- Visible black cap on the outside of a toy robot's knee. It also anchors the screw that holds both halves of the thigh together.
- Datum: the knee axis at the thigh's flat outer face, which is 23.5 mm across inside a small bevel.
- On the axis a well goes 18.0 mm deep. It is 5.0 mm wide at its floor and about 5.5 mm at the face.
- A 2.3 mm tapping screw comes through the floor from the far side and reaches 6.8 mm into the well.
- Two sockets in the face, 2.94 mm across, lie 7.4 mm either side of the axis. They go right through its wall, which is at least 1.9 mm thick there.
- A child may pull the cap outward with 90 N; it must not come off or turn.
- Indoor use. 200,000 a year, for left and right knees.

The screw ends deep in the thigh, so the cap has to reach down to it. A hollow boss, 4.8 mm at its tip, goes the full 18 mm and lands on the well's floor. Tightening the screw then clamps the knee and cap together, and no screw shows outside.

Behind the screw's point, about 5 mm of full thread bites into a 1.9 mm pilot. A 90 N pull spread over π x 2.3 x 5 = 36 mm² is 2.5 MPa, and the boss itself sees 90/15 = 6 MPa. ABS carries both, and it moulds with a good black surface.

The boss thickens towards the cap by its draft, which follows the taper of the well. Two pegs, 2.8 mm across and 1.4 mm long, stop the cap from turning while the screw is driven.

The cap is 23.7 mm across and 4 mm high, with sloping sides that give fingers little to grip. It is hollow beneath, to avoid sink marks. A shallow ring on top is decoration.

The model, in OpenSCAD:

```openscad
// Knee cap. Its long boss takes the screw that closes the knee. Two pegs keep it from turning.

$fn = 96;

THIN_WALL = 1.6;  // floor of the thigh's well, which the boss lands on
DRAFT = 0.7;
PIN_DRAFT = 0.55;
PILOT_D = 1.9;
BOSS_D = 5.0;
KEY_D = 2.8;
KEY_DEPTH = 1.4;
KNEE_D = 24.5;
KNEE_OUT_X = 19.6;
KNEE_CAP_X = 23.6;
KNEE_KEY_R = 7.4;

r = KNEE_D / 2 - 0.4;
top = KNEE_CAP_X - KNEE_OUT_X;
tip = THIN_WALL - KNEE_OUT_X;

// A hole with a lead-in.
module bore(d, depth, lead = 0.3, draft = 0) {
    rotate_extrude()
        polygon([
            [0, -0.5],
            [d / 2 + lead, -0.5],
            [d / 2 + lead, 0],
            [d / 2, lead],
            [d / 2 - depth * tan(draft), depth],
            [0, depth]
        ]);
}

// A screw boss, from its tip back to its wall.
module boss(length, d = BOSS_D) {
    rotate_extrude()
        polygon([
            [0, 0],
            [d / 2 - 0.3, 0],
            [d / 2, 0.3],
            [d / 2 + length * tan(DRAFT), length],
            [0, length]
        ]);
}

module pilot(depth) {
    bore(PILOT_D, depth, 0.3, PIN_DRAFT);
}

module cap() {
    difference() {
        union() {
            rotate_extrude()
                polygon([
                    [0, top],
                    [4.6, top],
                    [4.9, top - 0.4],
                    [5.7, top - 0.4],
                    [6, top],
                    [7.6, top],
                    [r - 0.1, 1],
                    [r, 0.02],
                    [r - 1.8, 0.02],
                    [7, top - 1.7],
                    [0, top - 1.7]
                ]);
            translate([0, 0, tip])
                boss(top - 1 - tip, BOSS_D - 0.2);
            for (u = [KNEE_KEY_R, -KNEE_KEY_R])
                translate([u, 0, -KEY_DEPTH])
                    boss(KEY_DEPTH + top - 1.4, KEY_D);
        }
        translate([0, 0, tip])
            pilot(top - 2 - tip);
    }
}

cap();
```
